A robotic mower's headlight shines through an opening in its moulded nose cover, and this part closes that opening against rain and grass while letting the light out. The opening lies in a flat, leaning face of 2.2 mm skin: 16 mm high, 45.5 mm wide at its lower edge and 35.7 mm at its upper edge, measured to sharp corners that are rounded by 4 to 5 mm. The face leans back 23° from upright, but the mould's slide forms the opening straight from the front, so its walls run level: at the skin's inner face the opening has the same size but lies 0.9 mm further up the face. Above it the inner face stays flat for about 1.4 mm. The part is fitted from behind, the front of the 1 W lamp stands 2.5 mm behind the skin's inner face, and 60,000 are needed a year.

The skin around the opening is flat, so the lens can be flat too, and a flat piece needs no mould. I cut it from tinted polycarbonate sheet on a steel-rule die; the tint hides the lamp when it is off, and polycarbonate survives a knock from a branch.

The outline follows the opening and is 1.1 mm larger all round, which gives 18.3 mm of height. It laps evenly only if it is centred on the opening's inner edge. Centred on the outer edge, it would sit 2.2 × tan 23° = 0.9 mm too low: the lap would be about 2 mm along the bottom but only 0.2 mm along the top, too little to hold or seal. So the outline is drawn 0.9 mm further up the face than the outer edge, and the lens is glued there; it laps by 1.1 mm all round, and about 0.3 mm of flat skin is left above it. That ring takes the glue, which also seals the joint. The corners grow with the outline to radii of 5.9 and 4.9 mm, so the glued ring keeps its width round them.

Of the 2.5 mm between skin and lamp, the sheet takes 1.5 mm. About 1 mm stays free, so the lamp never presses on the lens or its bond.

The model, in build123d:

```python
"""Lamp lens."""

import math
from build123d import *

def corners(outline):
    """Each corner with the directions into it and out of it."""
    spots = [Vector(p[0], p[1]) for p in outline]
    for k, p in enumerate(outline):
        yield spots[k], p[2] if len(p) > 2 else 0, (spots[k] - spots[k - 1]).normalized(), (spots[(k + 1) % len(spots)] - spots[k]).normalized()


def inset(outline, by):
    """The outline moved inward, with its radii."""
    moved = []
    for p, r, a, b in corners(outline):
        q = p + Vector(-a.Y - b.Y, a.X + b.X) * (by / (1 + a.dot(b)))
        moved.append((q.X, q.Y, r and max(r - by * math.copysign(1, a.cross(b).Z), 0.5)))
    return moved


def loop(outline, height=0):
    """The outline as a wire, at a height or on a sloping plane height(x, y)."""
    lift = lambda p: Vector(p.X, p.Y, height(p.X, p.Y) if callable(height) else height)
    ends, arcs, edges = [], [], []
    for p, r, a, b in corners(outline):
        half = math.acos(max(-1, min(1, a.dot(b)))) / 2
        start, end = lift(p - a * r * math.tan(half)), lift(p + b * r * math.tan(half))
        ends.append((start, end))
        if not r:
            arcs.append([])
        elif callable(height):
            arcs.append([Edge.make_bezier(start, lift(p), end, weights=[1, math.cos(half), 1])])
        else:
            arcs.append([Edge.make_three_point_arc(start, lift(p + (b - a).normalized() * (r / math.cos(half) - r)), end)])
    for k, arc in enumerate(arcs):
        edges += [*arc, Edge.make_line(ends[k][1], ends[(k + 1) % len(ends)][0])]
    return Wire(edges)


LAMP_WINDOW = [(23, -8.5, 5), (18, 8, 4), (-18, 8, 4), (-23, -8.5, 5)]
SKIN, LAMP_LEAN = 2.2, 23  # the nose cover's skin, and the degrees its face leans back
LENS_RISE = SKIN * math.tan(math.radians(LAMP_LEAN))  # the opening lies this much further up at the skin's inner face
LAMP_LENS, LENS_T = [(x, y + LENS_RISE, r) for x, y, r in inset(LAMP_WINDOW, -0.9)], 1.5

with BuildPart() as lens:
    with BuildSketch():
        add(Face(loop(LAMP_LENS)))
    extrude(amount=LENS_T)

result = lens.part
```
